A framed cabinet door needs a cross rail at its top and the same one, turned over, at its bottom. With two doors a cabinet, that is 20,000 a year.

Datum: the middle of the rail's window edge, up being toward the door's outer edge, 43 mm away. The door is 15 mm thick. Its uprights are straight, with inner edges 252 mm apart, and have 6 mm dowel holes 16 mm deep, 16 and 33 mm up.

The window is filled by a panel with cane on its front, 4 mm thick together and 261 mm wide. Its edge lies 4.5 mm up from the datum, its corners have a 29.5 mm radius, and its front is 5.2 mm behind the door's front. The window should follow those corners, evenly covering the cane's cut edge.

Pressing on the handle of the open door puts 75 N of shear on each rail. The joints are never undone.

Since the uprights are straight, the window's round corners have to come from the rail. I give each end a horn that curves down at 25 mm radius, so the frame covers the panel's edge all the way round. A full quarter circle would end in a feather edge. The horn stops 18 mm down instead, where it is still 1 mm wide. It remains fragile until glued in.

Two glued dowels at each end sit 17 mm apart. If the panel gave no help, 75 N would put 75 × 126 / 17 = 556 N on a dowel. The panel is glued in its groove and braces the frame, but the joint should be tested.

The groove is 5 mm deep and 4.2 mm wide, with 5 mm of wood in front. The rail is 15 mm MDF: routing shapes the horns, a slot cutter follows the same curve, and lacquer covers curved and straight edges alike.

CAD program (CadQuery, mm):

```python
"""Rail. The window's edge lies on z = 0."""

import cadquery as cq

WIDTH = 1100
T = 15
INNER_H = 340
BAY = 358  # open bay between the dividers
REVEAL = 2  # the cabinet's top and bottom stand proud of its sides
GROOVE_DEPTH = 5
SIDE_GAP, TOP_GAP, FLOOR_GAP = 3.5, 3.5, 2.5  # the dividers' front edges sink 0.8 under the rated load, 2.4 after creep
STILE_W, RAIL_W = 40, 43
WINDOW_R, HORN_H = 25, 18  # the rails' horns round the window and end in a 1 mm land
LIP = 5  # wood in front of the rattan
PANEL_GROOVE_W = 4.2
RAIL_DOWELS = (10, 27)  # from the door's top or bottom edge
DOWEL_D = 6
DOWEL_DEPTH = 16
SIDE_X, DIVIDER_X = (WIDTH - T) / 2 - REVEAL, (BAY + T) / 2
DOOR_W, DOOR_H = SIDE_X - DIVIDER_X - T - 2 * SIDE_GAP, INNER_H - TOP_GAP - FLOOR_GAP
WINDOW_W, WINDOW_H = DOOR_W - 2 * STILE_W, DOOR_H - 2 * RAIL_W


def window(margin=0):
    return (
        cq.Sketch()
        .rect(WINDOW_W + 2 * margin, WINDOW_H + 2 * margin)
        .vertices()
        .fillet(WINDOW_R + margin)
    )


def panel_groove(x, z):
    """The groove round the window whose middle lies at x, z."""
    return (
        cq.Workplane("XZ", origin=(x, LIP - T / 2, z))
        .placeSketch(window(GROOVE_DEPTH))
        .extrude(-PANEL_GROOVE_W)
    )


opening = (
    cq.Workplane("XZ", origin=(0, 0, -WINDOW_H / 2))
    .placeSketch(window())
    .extrude(T / 2, both=True)
)

rail_holes = (
    cq.Workplane("YZ", origin=(-WINDOW_W / 2, 0, 0))
    .pushPoints([(0, RAIL_W - edge) for edge in RAIL_DOWELS])
    .circle(DOWEL_D / 2)
    .extrude(DOWEL_DEPTH)
)

rail = (
    cq.Workplane("XY")
    .box(WINDOW_W, T, RAIL_W + HORN_H)
    .translate((0, 0, (RAIL_W - HORN_H) / 2))
    .cut(opening)
    .cut(panel_groove(0, -WINDOW_H / 2))
    .cut(rail_holes)
    .cut(rail_holes.mirror("YZ"))
)

result = rail
```
